Close the left gear chamber of a sewer crawler against 1 bar of water, and carry the outer axle bearings. Its weight helps the tyres' grip. 60 a year.

Datum: x aft, z above the floor, y outward from the crawler's middle.
- Hull side face: y 31.5, x -106 to 107, z 14 to 56, lower corners cut 6 mm.
- Chamber outline: radius 12.6 round the front axle (x -85.9, z 33), 16.6 round idlers at x -60, -30, 0, 30, 60 (z 35), 14.1 round the rear axle (x 87.4, z 37.5).
- Hull threads M2.5 at x/z -100/50, -45/52, 15/52, 74/52, 102/52, -74/18, -15/18, 45/18, 101/22.
- Per axle: bearing 10 × 19 × 5 from y 32.5; two seals 10 × 18 × 4 from y 38.5 to 46.5.
- Idler pins end in 4 mm spigots at y 33.2.
- The front hub's 28 mm recess ends at y 47.5.

Worst bearing load: 180 N, with the crawler on one wheel.

The cover must seal a long chamber and hold two bearings in line with the hull. I mill it from brass: the crawler needs weight for grip, and brass cuts fast.

- The plate is 3 mm thick. Across the 33 mm chamber, 1 bar bends it with 0.75 × 0.1 × 33² / 3² = 9 MPa.
- Two 26 mm bosses reach y 46.7. They leave 3.5 mm round the bearing, and 0.8 mm or more to the front hub's recess.
- The bearing bore opens inward and the seal bore outward. A 1 mm web between them backs both.
- An O-ring groove, 2 × 1.15 mm, follows the gears' outline. It squeezes 1.5 mm cord by 23% and leaves 1.2 mm of land at top and bottom.
- Five blind 4.06 mm sockets hold the idler pins. They stop 1 mm short of the outside, so no water path opens.
- Nine countersunk holes lie outside the seal, and the heads end flush.

The model, in CadQuery:

```python
"""Left cover. x and z are the brief's; the left side is -y here, so the brief's y 31.5 is y -31.5."""

import math
import cadquery as cq

CLEAR = {1.6: 1.8, 2: 2.2, 2.5: 2.8, 3: 3.4}
SUNK_HEAD = 2.24  # ISO 10642: head diameter over thread diameter
LEAD_IN = 0.3  # chamfer at seats and shaft ends
SEAT_TIGHT = 0.01
B6800 = (10, 19, 5)
AXLE_SEAL = (10, 18, 4)
HULL_GROOVE = 2
HULL_GROOVE_DEEP = 1.15
FRONT_WHEEL, REAR_WHEEL = (66, 22, 45, 64), (75, 24, 49, 72)
TRAIN_M = 1
FRONT_TEETH = 22
IDLER_TEETH = 30
REAR_TEETH = 25
IDLER_Z = 35
IDLER_SOCKET = 4.06
IDLER_X = [TRAIN_M * IDLER_TEETH * k for k in range(-2, 3)]
FRONT_Z, REAR_Z = FRONT_WHEEL[0] / 2, REAR_WHEEL[0] / 2
FRONT_X = IDLER_X[0] - math.sqrt((TRAIN_M * (FRONT_TEETH + IDLER_TEETH) / 2) ** 2 - (IDLER_Z - FRONT_Z) ** 2)
REAR_X = IDLER_X[-1] + math.sqrt((TRAIN_M * (REAR_TEETH + IDLER_TEETH) / 2) ** 2 - (IDLER_Z - REAR_Z) ** 2)
TRAIN = [(FRONT_X, FRONT_Z, FRONT_TEETH), *[(x, IDLER_Z, IDLER_TEETH) for x in IDLER_X], (REAR_X, REAR_Z, REAR_TEETH)]
AXLES = [(FRONT_X, FRONT_Z), (REAR_X, REAR_Z)]
HULL_FRONT, HULL_REAR, HULL_HALF, HULL_BOTTOM, HULL_TOP, HULL_CHAMFER = -106, 107, 31.5, 14, 56, 6  # ends and underside
TRAIN_GAP = 0.6
TRAIN_WAIST_R = 5.4
TRAIN_SEAL_OFF = 1.9
COVER_T, COVER_INSET, COVER_BOSS_D, COVER_BOSS_Y, OUTER_BEARING_Y, AXLE_SEALS_Y = 3, 0.3, 26, 46.7, 32.5, 42.5
COVER_SCREWS = [(-100, 50), (-45, 52), (15, 52), (74, 52), (102, 52), (-74, 18), (-15, 18), (45, 18), (101, 22)]  # x, z


def along(y):
    """The upright plane at y; a sketch on it is drawn in x and z, and its normal is -y."""
    return cq.Workplane("XZ", origin=(0, y, 0))


def seat(places, y, d, depth):
    """A bore with a lead-in, from y outward, or inward if the depth is negative."""
    lead = math.copysign(LEAD_IN, depth)
    bore = (
        cq.Workplane("XZ")
        .polyline([(0, 0), (d / 2 + LEAD_IN, 0), (d / 2, lead), (d / 2, depth), (0, depth)])
        .close()
        .revolve(360, (0, 0), (0, 1))
    )
    return along(y).pushPoints(places).eachpoint(bore.val(), useLocalCoordinates=True)


def tip_d(m, teeth):
    return m * (teeth + 2)


def band(outline, off, width):
    """A seal's groove, round an outline at the distance off."""
    return outline(off + width / 2).cut(outline(off - width / 2))


def hull_side(inset=0):
    x0, x1, z0, z1 = HULL_FRONT + inset, HULL_REAR - inset, HULL_BOTTOM + inset, HULL_TOP - inset
    return [(x0, z1), (x0, z0 + HULL_CHAMFER), (x0 + HULL_CHAMFER, z0), (x1 - HULL_CHAMFER, z0), (x1, z0 + HULL_CHAMFER), (x1, z1)]


def train_outline(off=0):
    """The outline round one side's seven gears, as deep as the seal's groove."""
    outline = along(-HULL_HALF)
    for x, z, teeth in TRAIN:
        outline = outline.moveTo(x, z).circle(tip_d(TRAIN_M, teeth) / 2 + TRAIN_GAP + off).extrude(HULL_GROOVE_DEEP)
    return outline.edges("|Y").filter(lambda e: abs(e.Center().z - IDLER_Z) > 5).fillet(TRAIN_WAIST_R - off)


def make_left_cover():
    face = HULL_HALF + COVER_T
    cover = along(-HULL_HALF).polyline(hull_side(COVER_INSET)).close().extrude(COVER_T)
    cover = cover.union(along(-HULL_HALF).pushPoints(AXLES).circle(COVER_BOSS_D / 2).extrude(COVER_BOSS_Y - HULL_HALF))
    cover = cover.cut(band(train_outline, TRAIN_SEAL_OFF, HULL_GROOVE))
    cover = cover.cut(seat(AXLES, -HULL_HALF, B6800[1] - SEAT_TIGHT, OUTER_BEARING_Y + B6800[2] - HULL_HALF))
    cover = cover.cut(along(-HULL_HALF).pushPoints(AXLES).circle((B6800[1] - 3) / 2).extrude(COVER_BOSS_Y))
    cover = cover.cut(seat(AXLES, -COVER_BOSS_Y, AXLE_SEAL[1], -(COVER_BOSS_Y - AXLE_SEALS_Y + AXLE_SEAL[2])))
    cover = cover.cut(seat([(x, IDLER_Z) for x in IDLER_X], -HULL_HALF, IDLER_SOCKET, COVER_T - 1))
    return cover.copyWorkplane(along(-face)).pushPoints(COVER_SCREWS).cskHole(CLEAR[2.5], SUNK_HEAD * 2.5, 90)


result = make_left_cover()
```
